- Carries two swinging thruster struts across the stern of a small craft.
- Datum: the tube's middle, x across. A stern plate is welded along it out to x = ±180.
- Each strut turns on a straight end that rises outward at 25 degrees from a knee at x = ±216. The pivot's middle is 46 mm beyond the knee, along that end.
- Bushes and stop collars fit a 20 mm outside diameter.
- The straight must begin at least 22 mm inboard of the pivot's middle. A 3 mm pin retains the parts 18.2 mm outboard of it.
- Full thrust ahead puts 320 N on each pivot; astern it is about 250 N.
- Submerged or splashed with salt water.
- 60 a year.

One continuous tube fixes both pivots to each other with no joint in between. It is 316 stainless, which can be welded and stands salt water.

From the end of the plate's weld to the pivot the lever is about 80 mm, so 320 N gives 25.6 N m. With a 3 mm wall that is 43 MPa, and with 2 mm it would be 55 MPa. I take 3 mm, because the end of the weld raises the stress locally.

The bends have a radius of 60 mm, three diameters, and are made on a mandrel to keep the tube round. Each bend ends 13 mm past the knee, before the straight is needed. The ends run 70 mm beyond the knees, which leaves metal outside the pin holes. As both ends rise, water collects in the middle, and a 4 mm hole there drains it.

The model, in build123d:

```python
"""Cross tube."""

from math import cos, radians, sin
from build123d import *

SIDES = (-1, 1)  # x runs across to starboard, y forward, z up
DOWN = (Align.CENTER, Align.CENTER, Align.MAX)
DRAIN_HOLE = 4
TUBE_D = 20
CROSS_WALL = 3
CROSS_KNEE = 216
CROSS_BEND_R = 60
SPLAY = 25
PIVOT_OUT, CROSS_END = 46, 70  # along a bent end, from its knee
CLAMP = 30
END_PLAY = 0.2
THRUST_WASHER_T = 1.5
END_PIN = 3


def bent_end(s):
    """At the clamp's middle, seen from the cross tube."""
    return Pos(s * CROSS_KNEE, 0, 0) * Rot(0, -s * SPLAY, 0) * Pos(s * PIVOT_OUT, 0, 0)


def end_pin(s):
    return bent_end(s) * Pos(s * (CLAMP / 2 + END_PLAY + THRUST_WASHER_T + END_PIN / 2), 0, 0)


splay = radians(SPLAY)
end = (CROSS_KNEE + CROSS_END * cos(splay), 0, CROSS_END * sin(splay))
with BuildPart() as tube:
    with BuildLine() as path:
        FilletPolyline((-end[0], 0, end[2]), (-CROSS_KNEE, 0, 0), (CROSS_KNEE, 0, 0), end, radius=CROSS_BEND_R)
    with BuildSketch(Plane(end, z_dir=(cos(splay), 0, sin(splay)))):
        Circle(TUBE_D / 2)
        Circle(TUBE_D / 2 - CROSS_WALL, mode=Mode.SUBTRACT)
    sweep(path=path.line)
    Cylinder(DRAIN_HOLE / 2, TUBE_D, align=DOWN, mode=Mode.SUBTRACT)
    with Locations([end_pin(s) for s in SIDES]):
        Cylinder(END_PIN / 2, 2 * TUBE_D, mode=Mode.SUBTRACT)

result = tube.part
```
